At the end of a robot's carbon arm tube (90 mm outside, 85 inside) two ball studs carry the rods that move the platform, and this part holds them. Seen from the tube's axis and end face, the ball centres lie 46 mm below, 12.9 mm beyond and 91 mm to each side; each stud points outward, with its ball's centre 36 mm from the seat of a 20 mm collar, then a plain 14 mm shank 10 mm long and an M12 thread that ends 32 mm from the collar. The tube's underside has a notch 6 mm wide and 8 long. Each rod pulls or pushes with up to 1150 N and leans up to 48° sideways, and a 20 mm spring runs parallel to the ball line with its axis as near as 25 mm to it. It moves fast, so mass counts; 300 a year, hosed down.

Ball centres 36 mm from the collars' seats put the two seats 110 mm apart, so the head is a bar of that length, 24 x 25 mm, flared into the tube's round. I mill it from a block of 6061-T6 and anodise it.

A rod bends its stud with 1150 N x 36 mm = 41 N m. A reamed 14 mm seat, 11 mm deep, takes that, and the M12 thread behind it only pulls. At least 5 mm of metal stays round the seat, behind its 1 mm chamfer.

The head goes into the tube as a spigot 45 mm long and 84.8 mm across. Its 12,000 mm² of glue see 0.2 MPa from both rods' direct pull. A bore of 78 mm lightens it, and a ledge near the face holds the pin that fills the tube's notch. The face slopes back to 3 mm at the top, where nothing is carried, and a 5 mm chamfer under the bar gives the spring room.

The model, in build123d:

```python
"""Elbow head. The origin lies on the tube's axis at its end face; z points out of the tube and x up."""

import math
from build123d import *

UPPER_ARM = 495             # shoulder axis to ball line
BALL_DROP = 46              # the ball line lies under the arm tube's axis
METRIC = {4: (0.7, 3.3, 4.5, 8), 5: (0.8, 4.2, 5.5, 10), 6: (1, 5, 6.6, 11), 8: (1.25, 6.8, 9, 15), 10: (1.5, 8.5, 11, 18), 12: (1.75, 10.2, 13, 20)}
DRILL_POINT, JIG_POINT = 140, 118
LEAD_IN = 0.5
TUBE_D = 90
TUBE_BORE, GLUE_GAP = 85, 0.1
ARM_KEY = (6, 12)
KEY_WEB = 1.5
TUBE_END = 480
HEAD_SPIGOT, HEAD_BORE, HEAD_LEDGE = 45, 78, (68, 10)       # the ledge holds the key pin
HEAD_TOP, BAR_HALF, BAR_HEIGHT, BAR_THICK = 3, 55, 24, 25
BAR_EDGE = 5                # a chamfer on the edge that the spring passes when the rods lean far
STUD_THREAD, STUD_TAPPED = (12, 32), (35, 39)       # tightened to 50 N m
STUD_PILOT = (14, 10)
PILOT_CHAMFER = 1
BALL_ALONG = math.sqrt(UPPER_ARM**2 - BALL_DROP**2)
HEAD_SLANT = math.degrees(math.atan2(BAR_THICK - HEAD_TOP, TUBE_D / 2 + BALL_DROP - BAR_HEIGHT / 2))
STUD_SEAT = (STUD_PILOT[0], STUD_PILOT[1] + 1)
DOWN = (Align.CENTER, Align.CENTER, Align.MAX)


def polar(radius, angle):
    return radius * math.cos(math.radians(angle)), radius * math.sin(math.radians(angle))


def drilled(d, depth, point=DRILL_POINT):
    """A blind hole under the current locations, with the drill's point."""
    with BuildPart(mode=Mode.PRIVATE) as drill:
        Cylinder(d / 2, depth, align=DOWN)
        with Locations((0, 0, -depth)):
            Cone(0, d / 2, d / 2 / math.tan(math.radians(point / 2)), align=DOWN)
    add(drill.part, mode=Mode.SUBTRACT)


def bored(d, depth):
    Cylinder(d / 2, depth, align=DOWN, mode=Mode.SUBTRACT)


def lead_in(d, size=LEAD_IN):
    Cone(d / 2 - size, d / 2 + size, 2 * size, align=DOWN, mode=Mode.SUBTRACT)


def tapped(size, thread, depth):
    bored(size, thread)
    drilled(METRIC[size][1], depth)


def ream_drill(d):
    """The stock drill that goes before a reamer."""
    return round(d - (0.2 if d <= 13 else 0.5), 1)


def stud_seat():
    bored(*STUD_SEAT)
    drilled(ream_drill(STUD_SEAT[0]), STUD_SEAT[1], JIG_POINT)
    lead_in(STUD_SEAT[0], PILOT_CHAMFER)
    tapped(STUD_THREAD[0], *STUD_TAPPED)


def turned(*points):
    """Revolves a profile of (radius, z) about z."""
    with BuildSketch(Plane.XZ, mode=Mode.PRIVATE) as profile:
        Polygon(*points, align=None)
    revolve(Plane.XZ * profile.sketch_local, Axis.Z)


HEAD_KEY = Location((-TUBE_D / 2, 0, -KEY_WEB - ARM_KEY[0] / 2), (0, -90, 0))


def head_outline():
    """The tube's round, flared to the bar that carries the ball studs."""
    r, x, y = TUBE_D / 2, BAR_HEIGHT / 2 - BALL_DROP, BAR_HALF
    touch = polar(r, math.degrees(math.atan2(y, x) - math.acos(r / math.hypot(x, y))))
    with BuildSketch() as outline:
        with BuildLine():
            ThreePointArc(touch, (r, 0), (touch[0], -touch[1]))
            Polyline(touch, (x, y), (x - BAR_HEIGHT, y), (x - BAR_HEIGHT, -y), (x, -y), (touch[0], -touch[1]))
        make_face()
    return outline.sketch


HEAD_FACE = Plane((TUBE_D / 2, 0, HEAD_TOP), (0, 1, 0), (math.sin(math.radians(HEAD_SLANT)), 0, math.cos(math.radians(HEAD_SLANT))))
HEAD_STUDS = [Location((-BALL_DROP, side * BAR_HALF, BALL_ALONG - TUBE_END), (-90 * side, 0, 0)) for side in (1, -1)]

spigot, ledge = TUBE_BORE / 2 - GLUE_GAP, HEAD_LEDGE[0] / 2
with BuildPart() as head:
    extrude(head_outline(), BAR_THICK, dir=(0, 0, 1))
    chamfer(head.edges().group_by(Axis.X)[0].sort_by(Axis.Z)[-1], BAR_EDGE)
    split(bisect_by=HEAD_FACE, keep=Keep.BOTTOM)
    turned((ledge, 0), (spigot, 0), (spigot, 1 - HEAD_SPIGOT), (spigot - 1, -HEAD_SPIGOT), (HEAD_BORE / 2, -HEAD_SPIGOT), (HEAD_BORE / 2, -HEAD_LEDGE[1]), (ledge, -HEAD_LEDGE[1]))
    with Locations(*HEAD_STUDS):
        stud_seat()
    with Locations(HEAD_KEY):
        bored(*ARM_KEY)

result = head.part
```
